In our kiosk a robot sets a filled paper cup down, and a press snaps the lid on from above. Design the stand that the cup rests on.

Datum: the cup's axis, and the top of the 1.5 mm stainless deck that carries the stand. The cup's foot is 60 mm across and the cup is 112 mm high. At rest the press's seating face is 178.5 mm above the deck and its lowest rim 175.5. Its stroke is 30 mm, and the lid is seated when the face is 0.5 mm above the cup's rim. Force is 100 N, at most 150 N.

The deck is free for x ±70 mm and y from -67 to 230, except for two leads of the press, which rise through grommets 16 mm across at x = -60, y = 24.5 and 140.5. A frame rail lies against its underside from y = -32.5 to 7.5, along x, so no fixing may come through there. The robot's gripper stays more than 60 mm above the deck. Hot drinks spill here. 120 a year.

Height comes first. At 40 mm the cup's rim is at 152, so the lid seats after 178.5 - 152.5 = 26 mm of the press's stroke, with 4 mm in hand. It also leaves 23.5 mm under the press's rim for the cup to enter with its loose lid.

The stand is a Z folded from 3 mm 304: a table 71 × 80 mm, one leg, and a foot. One leg makes it open on three sides for wiping. The price is bending. It is worst where the foot's flat begins, 40 mm from the load: at 150 N, stress is 6,000 / (80 × 3² / 6) = 50 MPa, far below the steel's yield of about 205.

The foot lies to one side of the load, so the screws are pulled. The flat starts 40 mm from the cup's axis and the screws are at 54, which gives 150 × 40 / 14 = 430 N, about 285 N of it on the nearer screw. They stand at y = -41 and 21, either side of the rail. The edges are tumbled smooth.

The model, in build123d:

```python
"""Lid anvil. The cup stands on it while the press comes down."""

import math
from build123d import *

BRACKET = 3
ANVIL_H, ANVIL_YS, ANVIL_SCREWS = 40, (-50, 30), ((54, -41), (54, 21))  # the screws pass either side of the rail under the deck
CUP_FOOT = 60


def span(pair):
    return pair[1] - pair[0]


def fillet_path(points, closed):
    """Lines and tangent arcs through points whose third number is a corner radius."""
    at, runs = [Vector(*p[:2]) for p in points], []
    for k, p in enumerate(at):
        if len(points[k]) < 3:
            runs.append([p])
            continue
        a, b, r = (at[k - 1] - p).normalized(), (at[(k + 1) % len(at)] - p).normalized(), points[k][2]
        half = math.radians(a.get_angle(b)) / 2
        runs.append([p + a * (r / math.tan(half)), p + (a + b).normalized() * (r / math.sin(half) - r), p + b * (r / math.tan(half))])
    edges = [Edge.make_three_point_arc(*run) for run in runs if len(run) > 1]
    return edges + [Edge.make_line(a[-1], b[0]) for a, b in zip(runs, runs[1:] + runs[:closed]) if (a[-1] - b[0]).length > 1e-6]


def outline(points):
    face = Face(Wire(fillet_path(points, True)))
    return face if face.normal_at().Z > 0 else -face


def strip(path, t):
    """The section of a bent sheet that lies to the left of the path. A third number is a bend's inside radius, else one thickness."""
    at = [Vector(*p[:2]) for p in path]
    ways = [(b - a).normalized() for a, b in zip(at, at[1:])]
    near, far = [], []
    for p, given, a, b in zip(at, path, ways[:1] + ways, ways + ways[-1:]):
        q, turn = p + Vector(-(a + b).Y, (a + b).X) * (t / (1 + a.dot(b))), a.cross(b).Z
        r = given[2] if len(given) > 2 else t
        near.append((p.X, p.Y, r + t * (turn > 0))[:2 + (abs(turn) > 1e-9)])
        far.append((q.X, q.Y, r + t * (turn < 0))[:2 + (abs(turn) > 1e-9)])
    return outline(near + far[::-1])


def front(y):
    """A sketch plane seen from the front: x to the right, z up; it extrudes toward -Y."""
    return Plane.XZ.offset(-y)


r = CUP_FOOT / 2 + 4
with BuildPart() as anvil:
    extrude(front(ANVIL_YS[1]) * strip([(-r, ANVIL_H - BRACKET), (r, ANVIL_H - BRACKET), (r, 0), (ANVIL_SCREWS[0][0] + 10, 0)], BRACKET), amount=span(ANVIL_YS))
    with Locations(*ANVIL_SCREWS):
        Hole(2.5)

result = anvil.part
```
